A small probe clings to the face of a bearing ring at up to 200 °C and measures its temperature. You design its housing, which is also what the gloved fitter pulls it off by.

Datum: the ring's face is z 0, the thermocouple junction lies near x 5 mm on the centreline, and the lead leaves towards +x.
- A steel shoe 0.2 mm thick, 28 × 8.5 mm with 1.5 mm corners, spans x −4.5 to 23.5 and is bonded beneath you.
- Two magnets, each 15 × 2 × 4.5 mm, stand on it, centred at x 5, y ±1.8 mm.
- The lead is 2.8 mm in diameter, centred at z 3.7 mm. Its jacket ends at about x 21 mm; the bare cores need space to reach the junction.

The inside is potted with silicone, which also grips the lead. 2,000 a year.

PPS with glass fibre keeps its shape at 200 °C and moulds well in thin walls, so the body is one injection moulding, open underneath.

The pocket is 25 × 6 mm and reaches 5.2 mm above the ring's face. Magnets standing on the shoe end at 4.7 mm, which leaves 0.5 mm for potting. The side walls are about 1.2 mm, and the outside keeps the shoe's 8.5 mm width.

The body is 56 mm long, twice the shoe, so 28 mm projects as a handle. The handle's underside is 1 mm above the ring: only the head lies against the hot steel. A pull at the far end tips the magnets off rather than lifting them straight.

The lead's bore starts at 2.8 mm and widens by 0.55° a side towards the open end, so a core pin can be drawn from it. The top is 6.4 mm high along the handle and steps up 0.8 mm at the nose, with a 1 mm round along its edge.

The model, in CadQuery:

```python
"""Probe body."""

from math import radians, tan
import cadquery as cq

LEAD_D = 2.8
PROBE_L = 56
PROBE_W = 8.5
PROBE_H = 6.4
PROBE_R = 1.5
PROBE_NOSE = 4.5
NOSE_RISE, NOSE_RAMP = 0.8, 3
HEAD_L, SHOE_T, HANDLE_Z, LEAD_Z, POCKET = 28, 0.2, 1, 3.7, (25, 6, 5.2)
MAGNET_X = 5


def slant(height, angle):
    return height * tan(radians(angle))


def rounded_rect(length, width, radius):
    return cq.Sketch().rect(length, width).vertices().fillet(radius)


def lead_bore():
    return cq.Workplane(
        obj=cq.Solid.makeCone(
            LEAD_D / 2,
            LEAD_D / 2 + slant(80, 0.55),
            80,
            pnt=cq.Vector(HEAD_L - PROBE_NOSE - 3, 0, LEAD_Z),
            dir=cq.Vector(1, 0, 0),
        )
    )


def make_probe_shoe(thickness=SHOE_T):
    return (
        cq.Workplane("XY", origin=(HEAD_L / 2 - PROBE_NOSE, 0, 0))
        .placeSketch(rounded_rect(HEAD_L, PROBE_W, PROBE_R))
        .extrude(thickness)
    )


body = (
    cq.Workplane("XY", origin=(PROBE_L / 2 - PROBE_NOSE, 0, HANDLE_Z))
    .placeSketch(rounded_rect(PROBE_L, PROBE_W, PROBE_R))
    .extrude(PROBE_H + NOSE_RISE - HANDLE_Z, taper=2)
)

# the nose stands above the handle
step = (
    cq.Workplane("XZ", origin=(MAGNET_X, PROBE_W, PROBE_H))
    .polyline([(-PROBE_L, NOSE_RISE), (-NOSE_RAMP, NOSE_RISE), (0, 0), (PROBE_L, 0), (0, PROBE_H)])
    .close()
    .extrude(2 * PROBE_W)
    .edges(
        cq.selectors.BoxSelector(
            (MAGNET_X - NOSE_RAMP - 1, -1, PROBE_H - 1),
            (MAGNET_X + 1, 1, PROBE_H + NOSE_RISE + 1),
        )
    )
    .fillet(NOSE_RAMP)
)
body = body.cut(step)

# outline of the top, without the creases across it
body = (
    body.faces()
    .filter(lambda face: face.normalAt().z > 0.9)
    .edges("(not |Y) or <X or >X")
    .fillet(1)
)
body = body.union(make_probe_shoe(HANDLE_Z - SHOE_T).translate((0, 0, SHOE_T)))

# room for magnets and junction
pocket = (
    cq.Workplane("XY", origin=(HEAD_L / 2 - PROBE_NOSE, 0, 0))
    .placeSketch(rounded_rect(*POCKET[:2], 0.5))
    .extrude(POCKET[2], taper=1)
)

result = body.cut(pocket).cut(lead_bore())
```
